- Closes the underside of one gear drive on a toy quadcopter, keeping fingers off the wheel while letting motor air through.
- Datum: rotor axis, z = 0 on the seat in the body, counting down.
- Pocket in the body: radius 14.2 round the axis, tapering to radius 2.5 round a point 20.5 inboard, plus a Ø3.9 ear 14.6 outboard.
- Screw pilots, Ø1.1 and 5 deep: 14.6 outboard and 20.5 inboard. Screws are 1.4 × 8.
- Wheel Ø24.9, underside 1.7 down. Pinion Ø4.7, 14 inboard, underside 2.3 down.
- Shaft head Ø4, underside 2.5 down; it drops 0.75 further in an upside-down landing and must not strike the cover.
- Removed with a screwdriver to change a wheel.
- Lawns and carpets; 400,000 a year, four per craft.

This is a shallow tray in moulded ABS with 0.9 mm walls, following the pocket with 0.1 mm of play. It is 4.1 mm deep overall. That puts the inner floor 3.2 mm down, 0.9 mm under the pinion and 0.7 mm under the shaft's head.

In an upside-down landing the head drops 0.75 mm, just past that floor. A 5 mm eye lets it through, which costs less height than a deeper tray.

Six windows between 1.3 mm spokes pass the motor's air. They also let in grass and hair. Undivided, each would take a 7.5 mm circle, and the wheel lies only 2.4 mm in from the cover's outer face, so a small fingertip would reach it. A ring across them, 1.3 mm wide at a mean radius of 8.1 mm, therefore leaves openings 3.75 mm wide, for under a sixth of the open area. A hard round tip 5.6 mm across sinks 0.7 mm into these and stops 1.7 mm short of the wheel. Flesh gives and goes deeper, so the reach of a small finger is still to be tested. At 8 mm long, each screw has 3.9 mm left for the body.

The rim's upper edge is bevelled to find the pocket. The sides are drafted and all openings run straight through, so the mould needs no slide.

The part in CadQuery (millimetres):

```python
"""Gear cover. Here z counts up from the plane where the body's halves part, so the seat is at z = -7.3.
The rotor's axis is at x = y = 0, and x runs outboard."""

import math
import cadquery as cq

WALL = 0.9
DRAFT, SLIGHT = 1, 0.6
LEAD_IN = 0.3
CLEAR = 1.6
TAIL_U = -20.5
COVER_R = 14.1
COVER_TAIL_R = 2.4
COVER_Z = -11.4
COVER_SEAT = -7.3
COVER_EAR_U = 14.6
COVER_EAR_D = 3.7
COVER_WINDOWS, COVER_WINDOW_R, COVER_SPOKE, COVER_WALL, COVER_EYE, TRAY_U, TRAY_R = 6, (3.7, 12.5), 1.3, 0.9, 5, -15, 3.5
TRAY_Z = COVER_Z + WALL


def polar(radius, angle):
    return radius * math.cos(math.radians(angle)), radius * math.sin(math.radians(angle))


def post(u, d, root, end, draft=DRAFT):
    """A round boss at x = u, d across at the height root, that narrows by the draft toward the height end."""
    tip = d / 2 - abs(end - root) * math.tan(math.radians(draft))
    way = cq.Vector(0, 0, 1 if end > root else -1)
    return cq.Workplane(obj=cq.Solid.makeCone(d / 2, tip, abs(end - root), cq.Vector(u, 0, root), way))


def teardrop(radius, tail_u, tail_r, z):
    """Two circles, on the rotor's axis and inboard of it, and their tangents."""
    angle = math.degrees(math.acos((radius - tail_r) / tail_u))
    (a, b), (c, d) = polar(radius, angle), polar(tail_r, angle)
    return (
        cq.Workplane("XY", origin=(0, 0, z))
        .moveTo(a, -b)
        .threePointArc((radius, 0), (a, b))
        .lineTo(tail_u + c, d)
        .threePointArc((tail_u - tail_r, 0), (tail_u + c, -d))
        .close()
        .val()
    )


def prism(radius, tail_u, tail_r, root, end, draft=DRAFT):
    """A teardrop at the height root, drawn to the height end; it narrows by the draft on the way."""
    shrink = abs(end - root) * math.tan(math.radians(draft))
    rims = [teardrop(radius, tail_u, tail_r, root), teardrop(radius - shrink, tail_u, tail_r - shrink, end)]
    return cq.Workplane(obj=cq.Solid.makeLoft(rims, True))


inner_r, outer_r = COVER_WINDOW_R
windows = (
    cq.Sketch()
    .circle(outer_r)
    .circle((inner_r + outer_r + COVER_SPOKE) / 2, mode="s")  # a ring as wide as the spokes keeps fingertips off the wheel
    .circle((inner_r + outer_r - COVER_SPOKE) / 2)
    .circle(inner_r, mode="s")
    .parray(outer_r / 2, 0, 360, COVER_WINDOWS)
    .rect(outer_r + 1, COVER_SPOKE, mode="s")
    .reset()
    .vertices()
    .fillet(0.7)
    .reset()
    .circle(COVER_EYE / 2)  # the shaft's head passes here when the craft lands on its back
)
brim = COVER_SEAT - LEAD_IN
floor = cq.Workplane("XY", origin=(0, 0, COVER_Z))

cover = (
    prism(COVER_R, TAIL_U, COVER_TAIL_R, brim, COVER_Z, draft=2 * DRAFT)
    .faces("<Z")
    .edges()
    .fillet(0.7)
    .union(prism(COVER_R, TAIL_U, COVER_TAIL_R, brim, COVER_SEAT, draft=40))
    .union(post(COVER_EAR_U, COVER_EAR_D, brim, COVER_Z, draft=SLIGHT))
    .union(post(COVER_EAR_U, COVER_EAR_D, brim, COVER_SEAT, draft=40))
    .cut(prism(COVER_R - COVER_WALL, TRAY_U, TRAY_R, COVER_SEAT, TRAY_Z, draft=2 * DRAFT))
    .cut(floor.pushPoints([(COVER_EAR_U, 0), (TAIL_U, 0)]).circle(CLEAR / 2).extrude(COVER_SEAT - COVER_Z))
    .cut(floor.placeSketch(windows).extrude(TRAY_Z - COVER_Z))
)

result = cover
```
